This housing joins a turbomolecular pump's base to its vacuum chamber. Sizes are in mm; heights run from the base's joint face, angles anticlockwise from the backing port.

- Top: ISO-K100 claw flange, at most 130 high.
- Base: 109.85 spigot, 6 high, inside a 110 x 3 O-ring; six M6 threads on a 136 circle, from 15°.
- Stator stack inside: 109.8 across, top at 92.8, held down through a 104 x 3 O-ring.
- Rotor: 100 across, top at 96.1.
- Inlet screen: 101.6 across, rim 0.4 thick, seated at 99 under a 1.5 wire ring.
- Second inlet at 59°, height 23.5: M26 x 1.5 port with a 34 collar.
- Vent at 105°, height 13: G1/8.
- Both feed notches all round the stack, at 29 to 32.5.
- Base pressure below 1e-8 mbar; bake-out at 100 °C.
- Contain a burst rotor, an estimated 9.3 kJ.
- The other parts weigh 5.0 kg; the pump may weigh 7.
- 1,500 a year.

Weight settles the metal. The housing needs about 0.38 litre: 1.0 kg in aluminium or 3.0 kg in stainless, and only 2 kg is free. I turn it from wrought 6061-T6, because pores in a casting would leak.

The foot is a collar 150 mm across and 42 mm deep. The port's 34 mm collar, centred at 23.5 mm, reaches up to 40.5 mm and needs a flat behind all of it. Inside, a gallery 120 mm across spreads gas from both side openings to the notches. Its upper edge is chamfered, to guide the bore over the stack.

The 110 mm bore leaves the stack 0.1 mm a side. A shoulder 2.3 mm above the stack squeezes the 3 mm O-ring by 0.7 mm. The screen's ledge clears the rotor by 1.4 mm.

The barrel wall is 3.5 mm, and 2.5 mm at the neck. Air pressure stresses the neck by only 0.1 × 56/2.5 = 2.2 MPa. A burst rotor is the hard case, and containment must still be tested.

CAD program (OpenSCAD, mm):

```openscad
// Envelope.

$fn = 96;
TURNED_FN = 240;
eps = 0.01;

G1_8 = [9.73, 0.907];
PORT_THREAD = [26, 1.5];
M6_CLEAR = 7;
STACK_D = 110;
BOLT_CIRCLE_D = 136;
BOLT_COUNT = 6;
BOLT_START = 15;
PORT_GLAND = [31.5, 1.5];  // O-ring recess (diameter, depth)
PORT_DEPTH = 13;
PLUG_GLAND = [14, 1.15];
PLUG_DEPTH = 11;
PLUG_SPOT_D = 19;
PLUG_R = 73.5;
COLLAR_D = 150;
COLLAR_H = 42;
BARREL_D = 117;
BARREL_H = 82;
NECK_Z = 85.5;
ENVELOPE_H = 106;
// ISO-K100
FLANGE_D = 130;
FLANGE_T = 12;
INLET_D = 102;
NECK_D = 115;
CLAW_D = 125;
CLAW_DEPTH = 2;
RIM_GROOVE_R = 1.5;
RIM_GROOVE_Z = 101;
CLAW_CORNER = 1.5;
MAIN_GLAND = [118, 2.3];
SHOULDER_Z = 95.1;
LEDGE_D = 99;
LEDGE_Z = 99;
LEDGE_T = 1.5;
SNAP_GROOVE = [103.2, 1.6];
GALLERY = [120, 7, 37];
GALLERY_LEAD_IN = 1.5;
VENT_ANGLE = 105;
VENT_Z = 13;
// second inlet, through the deep collar
INTERSTAGE_ANGLE = 59;
INTERSTAGE_R = 72.5;
INTERSTAGE_Z = 23.5;
FLANGE_Z = ENVELOPE_H - FLANGE_T;
ENVELOPE = [
    [MAIN_GLAND[0], 0], [COLLAR_D, 0, 0.3], [COLLAR_D, COLLAR_H, 0.5], [BARREL_D, COLLAR_H], [BARREL_D, BARREL_H],
    [NECK_D, NECK_Z], [NECK_D, FLANGE_Z], [FLANGE_D, FLANGE_Z, 0.3], [FLANGE_D, ENVELOPE_H, 0.3], [INLET_D, ENVELOPE_H, 0.3],
    [INLET_D, LEDGE_Z], [LEDGE_D, LEDGE_Z], [LEDGE_D, LEDGE_Z - LEDGE_T], [INLET_D, LEDGE_Z - LEDGE_T], [INLET_D, SHOULDER_Z],
    [STACK_D, SHOULDER_Z], [STACK_D, GALLERY[2], GALLERY_LEAD_IN], [GALLERY[0], GALLERY[2]], [GALLERY[0], GALLERY[1]], [STACK_D, GALLERY[1]],
    [STACK_D, MAIN_GLAND[1], 0.6], MAIN_GLAND
];
SCREEN_T = 0.4;

// A turned piece as (diameter, z): along the bottom, up the outside, down the bore. A third number is a chamfer.
function section(points) = let (n = len(points)) [
    for (k = [0 : n - 1])
        let (p = points[k], corner = [p[0] / 2, p[1]])
        each len(p) < 3 ? [corner] : [
            for (q = [points[(k + n - 1) % n], points[(k + 1) % n]])
                let (side = [q[0] / 2, q[1]] - corner)
                corner + side * p[2] / norm(side)
        ]
];

function core(thread) = round((thread[0] - thread[1]) * 20) / 20;

// A tapped hole down from z = 0.
module tapped(thread, depth, drilled) {
    translate([0, 0, -depth]) cylinder(d = thread[0], h = depth + eps);
    translate([0, 0, -drilled]) cylinder(d = core(thread), h = drilled);
}

// A tapped port with a recess for its O-ring.
module gland_port(gland, thread, depth, drilled) {
    tapped(thread, depth, drilled);
    translate([0, 0, -gland[1]]) cylinder(d = gland[0], h = gland[1] + eps);
}

// A place on the side of the pump, its z pointing outward.
module radial(angle, r, z) {
    rotate([0, 0, angle]) translate([r, 0, z]) rotate([0, 90, 0]) children();
}

module envelope_profile() {
    difference() {
        polygon(section(ENVELOPE));
        translate([FLANGE_D / 2, RIM_GROOVE_Z]) circle(RIM_GROOVE_R, $fn = 48);
        translate([(NECK_D + CLAW_D) / 4, FLANGE_Z])
            offset(r = CLAW_CORNER, $fn = 48)
                square([(CLAW_D - NECK_D) / 2 - 2 * CLAW_CORNER, 2 * CLAW_DEPTH - 2 * CLAW_CORNER], center = true);
        translate([LEDGE_D / 2, LEDGE_Z + SCREEN_T])
            square([(SNAP_GROOVE[0] - LEDGE_D) / 2, SNAP_GROOVE[1]]);
    }
}

difference() {
    rotate_extrude($fn = TURNED_FN) envelope_profile();

    for (k = [0 : BOLT_COUNT - 1])
        rotate([0, 0, BOLT_START + 360 * k / BOLT_COUNT])
            translate([BOLT_CIRCLE_D / 2, 0, -eps])
                cylinder(d = M6_CLEAR, h = COLLAR_H + 2 * eps);

    radial(INTERSTAGE_ANGLE, INTERSTAGE_R, INTERSTAGE_Z) {
        translate([-COLLAR_D / 2, -COLLAR_D / 2, 0]) cube([COLLAR_D, COLLAR_D, 5]);
        gland_port(PORT_GLAND, PORT_THREAD, PORT_DEPTH, INTERSTAGE_R - INLET_D / 2);
    }

    radial(VENT_ANGLE, PLUG_R, VENT_Z) {
        cylinder(d = PLUG_SPOT_D, h = 5);
        gland_port(PLUG_GLAND, G1_8, PLUG_DEPTH, PLUG_R - INLET_D / 2);
    }
}
```
